On each side of a sit-to-stand trainer, an arm and a parallel link raise a carrier that must stay level. The carrier holds a load cell, and the patient's support post hangs on that cell. You are designing the carrier. 300 a year.

In the raised position, x forward and z up from the floor under the drive axle, y outward from the trainer's middle: arm pivot (83, 677), link pivot (128, 767). Each pivot is a 20 mm steel pin with a 25 mm head that must be fixed in the carrier. Arm and link have their middle plane at y 289.5; their bushes begin at y 274.5. The load cell bolts against y 274 with four M8 screws at x 64 and 82, z 748 and 774. Its rear end carries the post's lug, which fills y 266 to 274 as far forward as x 45, from z 739 to 814; stay 1 mm clear of it, or the load bypasses the cell. A safety catch takes two M8 screws at (60, 800) and (78, 800).

A fixed cover stands at y 240; leave a finger 25 mm. Worst load: 1,324 N straight down at x -26, y 242.5, when the patient slumps to one side.

Between the finger gap and the bushes there is room for a plate from y 265 to 274.5. An 8 mm plate fills it from 266 to 274, flush with the load cell's face.

The load acts 109 mm behind the arm pivot, 145 N m. With the lift down, link and arm are 80 mm apart and resist it with 1.8 kN each. Their pins stand 19.5 mm out and twist the plate with 35 N m; the load, 27.5 mm inside it, bends it with 36 N m. On the 53 mm wide section that is about 90 MPa in 8 mm of S355; 5 mm would see over 200, too much for a drop into the belt.

The outline is laser-cut. Two 25 mm seats are reamed in one jig, since their spacing keeps the carrier level; the pins' heads fill them and are welded flush. Six M8 threads are cut straight into the plate, and its corners are rounded for hands.

The model, in build123d:

```python
"""Carrier plate, drawn flat: x is the brief's x, y is its z, and z = 0 is the plate's middle, at the brief's y 270."""

import math
from functools import cache
from build123d import *

UP = (Align.CENTER, Align.CENTER, Align.MIN)
PITCH = {3: 0.5, 4: 0.7, 5: 0.8, 6: 1.0, 8: 1.25, 12: 1.75}  # ISO 261 coarse


def tan(degrees):
    return math.tan(math.radians(degrees))


THICK_PLATE = 8
ARM_PIVOT, LINK_PIVOT = (83, 677), (128, 767)  # arm and link run at least 80 apart between their middle lines, which leaves 35 between their edges
CARRIER_SEAT_D = 25
CELL_X = 46
CELL_Z = 761
CELL_BOLT_X, CELL_BOLT_Z = (18, 36), 13
CARRIER_OUTLINE = ((CELL_X, 816), (CELL_X, 700), (85, 625), (168, 790), (100, 816))
CARRIER_RADII = (4, 30, 22, 24, 40)
CATCH_Z = 800
CATCH_SCREW_X = (60, 78)


def hole(at, along, d, depth, **how):
    """A hole from at, in the direction along. tap: d is a thread; ream: it is a fit; blind: the drill stops in the metal."""
    return dict(at=tuple(at), along=tuple(along), d=d, depth=depth, **how)


def drill(holes):
    for h in holes:
        with Locations(Plane(h["at"], z_dir=h["along"])):
            Cylinder(h["d"] / 2, h["depth"], align=UP, mode=Mode.SUBTRACT)
            if h.get("sink"):
                Cone(h["sink"] / 2, 0, h["sink"] / 2, align=UP, mode=Mode.SUBTRACT)
        if h.get("blind"):
            core, deep = core_of(h)
            with Locations(Plane(h["at"], z_dir=h["along"])):
                Cylinder(core / 2, deep, align=UP, mode=Mode.SUBTRACT)
            with Locations(Plane(h["at"], z_dir=h["along"]).offset(deep)):
                Cone(core / 2, 0, core / 2 / tan(59), align=UP, mode=Mode.SUBTRACT)


def core_of(h):
    """The drill's diameter and its depth at full diameter."""
    if not h.get("tap"):
        return h["d"], h["depth"]
    return round(h["d"] - PITCH[h["d"]] + 0.01, 1), h["depth"] + 3 * PITCH[h["d"]] * bool(h.get("blind"))


def outline(corners, radii):
    """A face through the corners, each rounded by its radius."""
    with BuildSketch(mode=Mode.PRIVATE) as face:
        turn = sum(a[0] * b[1] - b[0] * a[1] for a, b in zip(corners, (*corners[1:], corners[0])))
        Polygon(*(corners if turn > 0 else corners[::-1]), align=None)
        for corner, radius in zip(corners, radii):
            if radius:
                fillet(face.vertices().sort_by_distance((*corner, 0))[0], radius)
    return face.sketch


def plate(face, thickness, holes=()):
    """A flat piece, half on each side of z = 0."""
    with BuildPart(mode=Mode.PRIVATE) as part:
        extrude(face, amount=thickness / 2, both=True)
        drill(holes)
    return part.part


def through(points, d, thickness, **how):
    return [hole((x, y, thickness / 2), (0, 0, -1), d, thickness, **how) for x, y in points]


CELL_BOLTS = [(x, z) for x in CELL_BOLT_X for z in (-CELL_BOLT_Z, CELL_BOLT_Z)]
CATCH_SCREWS = [(x, CATCH_Z) for x in CATCH_SCREW_X]
CARRIER_SEATS = through((ARM_PIVOT, LINK_PIVOT), CARRIER_SEAT_D, THICK_PLATE, ream=True)
CARRIER_HOLES = CARRIER_SEATS + through([*((CELL_X + x, CELL_Z + z) for x, z in CELL_BOLTS), *CATCH_SCREWS], 8, THICK_PLATE, tap=True)


@cache
def make_carrier_plate():
    return plate(outline(CARRIER_OUTLINE, CARRIER_RADII), THICK_PLATE, CARRIER_HOLES)


result = make_carrier_plate()
```
